Four struts hold a ring round the propeller of an underwater vehicle, to keep lines and quay walls off the blades. That makes 48 struts a year.

Measure x aft from the front face of the collar that carries them; radii are from the shaft axis. The collar is stainless steel, 90 mm in diameter, and ends at x = 16. The ring is stainless too: 236 mm outside, 3 mm thick, from x = 52 to 102.

The blades sweep radius 100 and begin at about x = 38. They draw their water past the struts, so disturb it little. Leave at least 5 mm to the blade tips.

Assume that a snagged line pulls the ring aft with 200 N right at one strut, without help from the other three. Salt water, no paint.

Seen along the shaft, the strut should be as thin as possible, because the blades work in its wake. So it is a flat plate set edge-on to the flow: stainless 316, 4 mm thick, laser-cut. The same steel as ring and collar welds readily.

It rises from the collar ahead of the blades, leaning aft, then turns and runs over their tips. Its inner edge there is at radius 106, which leaves 6 mm. The outer edge lies against the ring's inside for 44 mm, long enough for a good weld.

The foot covers 12 mm of the collar, 2 mm in from each edge. The line's pull acts 70 mm above it: 200 N × 70 mm = 14 N·m. Square to its lean the leg is 11.3 mm wide, so the stress is about 165 MPa, under the yield of about 200.

Both corners of the bend are rounded to 8 mm, so that no line catches and no crack starts there.

CAD program (build123d, mm):

```python
"""Guard strut. Rises ahead of the blades, then runs aft over their tips.
Here x counts from the vehicle's nose tip, so the collar's front face is at x = 4498; y is the radius from the shaft axis."""

from build123d import *

HULL_D = 324
HULL_R = HULL_D / 2
TAIL_X = 3810
SKIN = ((TAIL_X, HULL_R), (4120, 138), (4490, 48))  # one arc over cone and thruster
SEAL_FLANGE = (92, 8)
GUARD_D, GUARD_T, GUARD_X = 236, 3, (4550, 4600)
GUARD_COLLAR, STRUT_T = (90, 44, 16), 4  # outside, bore, length


def outline(points, plane=Plane.XY):
    with BuildSketch(plane) as sketch:
        with BuildLine():
            Polyline(*points, close=True)
        make_face()
    return sketch.sketch


HOUSING_END = SKIN[-1][0]
COLLAR_X = (HOUSING_END + SEAL_FLANGE[1], HOUSING_END + SEAL_FLANGE[1] + GUARD_COLLAR[2])

foot, top = GUARD_COLLAR[0] / 2, GUARD_D / 2 - GUARD_T - 0.03
knee, heel = COLLAR_X[0] + 26, COLLAR_X[1] + 22
with BuildPart() as strut:
    with BuildSketch() as shape:
        add(outline([(COLLAR_X[0] + 2, foot), (COLLAR_X[1] - 2, foot), (heel, top - 9), (GUARD_X[1] - 10, top - 9), (GUARD_X[1] - 6, top), (knee, top)]))
        fillet(shape.vertices().filter_by(lambda v: round(v.X) in (knee, heel)), 8)
    extrude(amount=STRUT_T)

result = strut.part
```
